This part keeps the lower arm on the hollow knee pivot of a walking aid. Measured inboard from a 25.9 mm shoulder on the pivot, there is a 24 mm relief for 1.2 mm and then an M25 × 0.75 thread out to 4.8 mm. The part turns inside a recess of 33 mm in the arm, whose mouth lies 5 mm from the shoulder and beyond which the wearer's knee begins, and it retains a plastic bush flange, 26 to 32.5 mm across, whose face lies 0.2 mm short of the shoulder. The hinge carries only about 9 N but swings up to 120 degrees a million times, and must neither tighten nor come loose; the bore stays open. 4,000 a year.

The hinge needs a fixed running gap, so the nut is tightened against the pivot's shoulder and never against the bush. The 0.2 mm gap then does not depend on the fitter's hand.

The nut is a ring, 32.5 mm across and 4.8 mm thick. It covers the bush's whole flange, turns free in the 33 mm recess and stays 0.2 mm below its mouth, so it does not touch the knee.

There is no room for a hexagon and a socket round it. Four holes in the face take a pin spanner instead: 1.6 mm across, 2.5 mm deep, at 14.4 mm radius, with about 1 mm of metal on each side.

At least 3.1 mm of full thread engages, about four turns, which is ample for this load. Threadlocker keeps the swinging arm from working it off.

It is turned from 6061-T6 tube, which saves boring out a bar. The thread is cut slightly over size, because the anodised coat narrows it.

The part in CadQuery (millimetres):

```python
"""Knee nut. z runs outboard: z = 0 is the face toward the wearer's knee, and the face at z = NUT_T seats on the pivot's shoulder."""

import cadquery as cq

LEAD_IN = 0.3
KNEE_THREAD = 25
NUT_D, NUT_T, NUT_HOLE_D, NUT_HOLE_R, NUT_HOLE_DEPTH, NUT_HOLES = 32.5, 4.8, 1.6, 14.4, 2.5, 4


def nut_profile():
    r, bore = NUT_D / 2, KNEE_THREAD / 2
    return [(bore, 0), (r - LEAD_IN, 0), (r, LEAD_IN), (r, NUT_T), (bore, NUT_T)]


nut = cq.Workplane("XZ").polyline(nut_profile()).close().revolve(360, (0, 0, 0), (0, 1, 0))

holes = (
    cq.Workplane("XY")
    .polarArray(NUT_HOLE_R, 0, 360, NUT_HOLES)  # for a pin spanner
    .circle(NUT_HOLE_D / 2)
    .extrude(NUT_HOLE_DEPTH)
)

result = nut.cut(holes)
```
